A small linear motor has to be held square to the side of a moving leg, and this part joins the two. 240 a year.

Datum is the leg's axis: z along it, x outward, y to the right, all in mm. The leg offers a flat left side at y −12.5 and a flat front at x 3.5, with two M2 threads in the side at x 0.5, z 47 and 57.

The motor is 39 long in x, 25.7 along z and 12.7 thick, centred on y 0 and z 53.5, with its nose at x 4. Its left face has four M2 threads, 6.5 deep, at 3.5 and 32.5 behind the nose and 10.9 to each side of its middle. The fitter sets the nose against a shim, so the motor needs 0.5 of travel each way in x.

The motor pushes itself outward with 36 N and drives along z with up to 8 N. Keep the mass low, since it swings with the leg.

The motor's face is 6.15 mm further in than the leg's side, so the bracket is a step: an 8.15 mm plate beside the motor, and a 2 mm heel that laps over the leg. Two countersunk M2 screws hold the heel.

The 36 N acts 12.5 mm from the heel's seat and bends it with 450 N mm. Across the two countersinks about 16.7 mm of width is left, so the stress is 450 / (16.7 × 2² / 6) = 40 MPa, far below the yield of 6061-T6.

The motor screws pass through slots with 1 mm of travel for setting the shim gap. Their heads lie 2.4 mm deep in bays open to the edge. A pocket of 26 × 14 × 4 mm between them takes out about 4 g.

Both seating faces are milled in one set-up, which keeps the motor square to the leg. Pocket and bays follow from the outside.

The model, in CadQuery:

```python
"""Motor bracket."""

import math
import cadquery as cq

CLEAR = {2: 2.2, 3: 3.4, 5: 5.5, 8: 9}
SUNK_HEAD_D = 4.5
CARRIER_W = 25
CARRIER_FRONT = 3.5
SLIDE_FRONT = 1.5
STRIP_T = 1.5
STRIP_FACE = SLIDE_FRONT + STRIP_T
MOTOR_L = 39
MOTOR_W = 25.7
MOTOR_T = 12.7
MOTOR_Z = 53.5  # its place on the leg
MOTOR_GAP = 1  # between nose and strip, set with the maker's shim
MOTOR_NOSE = STRIP_FACE + MOTOR_GAP
MOTOR_SCREWS = [(x, y) for x in (3.5, 32.5) for y in (-10.9, 10.9)]
BRACKET_BACK, BRACKET_HEEL = -14.5, -2.5
BRACKET_POCKET, BRACKET_POCKET_AT, BRACKET_POCKET_DEPTH, BRACKET_POCKET_CORNER = (26, 14), (20, MOTOR_Z), 4, 2.6
BRACKET_SCREW_X, BRACKET_SCREW_Z = 0.5, (47, 57)
BRACKET_SLOT, BRACKET_BAY, BRACKET_SINK = 1, 5.2, 2.4  # travel for pushing the motor up to its shim; bays for the screws' heads


def section_y(y):
    """Workplane across y; its axes are x and z, and it looks toward -y."""
    return cq.Workplane("XZ", origin=(0, y, 0))


pocket = cq.Sketch().rect(*BRACKET_POCKET).vertices().fillet(BRACKET_POCKET_CORNER).reset()

bracket = (
    cq.Workplane("XY", origin=(0, 0, MOTOR_Z))  # the heel laps over the carrier's side
    .polyline([(BRACKET_HEEL, BRACKET_BACK), (MOTOR_NOSE + MOTOR_L, BRACKET_BACK), (MOTOR_NOSE + MOTOR_L, -MOTOR_T / 2), (CARRIER_FRONT, -MOTOR_T / 2),
               (CARRIER_FRONT, -CARRIER_W / 2), (BRACKET_HEEL, -CARRIER_W / 2)])
    .close()
    .extrude(MOTOR_W / 2, both=True)
    .copyWorkplane(section_y(BRACKET_BACK))
    .placeSketch(pocket.moved(cq.Location(cq.Vector(*BRACKET_POCKET_AT, 0))))
    .cutBlind(-BRACKET_POCKET_DEPTH)
    # bays for the heads, open to the edge
    .pushPoints([(MOTOR_NOSE + x, MOTOR_Z + y + math.copysign(BRACKET_BAY / 2, y)) for x, y in MOTOR_SCREWS])
    .slot2D(2 * BRACKET_BAY, BRACKET_BAY, 90)
    .cutBlind(-BRACKET_SINK)
    .pushPoints([(MOTOR_NOSE + x, MOTOR_Z + y) for x, y in MOTOR_SCREWS])
    .slot2D(BRACKET_SLOT + CLEAR[2], CLEAR[2])
    .cutBlind(BRACKET_BACK)
    .pushPoints([(BRACKET_SCREW_X, z) for z in BRACKET_SCREW_Z])
    .cskHole(CLEAR[2], SUNK_HEAD_D, 90)
)

result = bracket
```
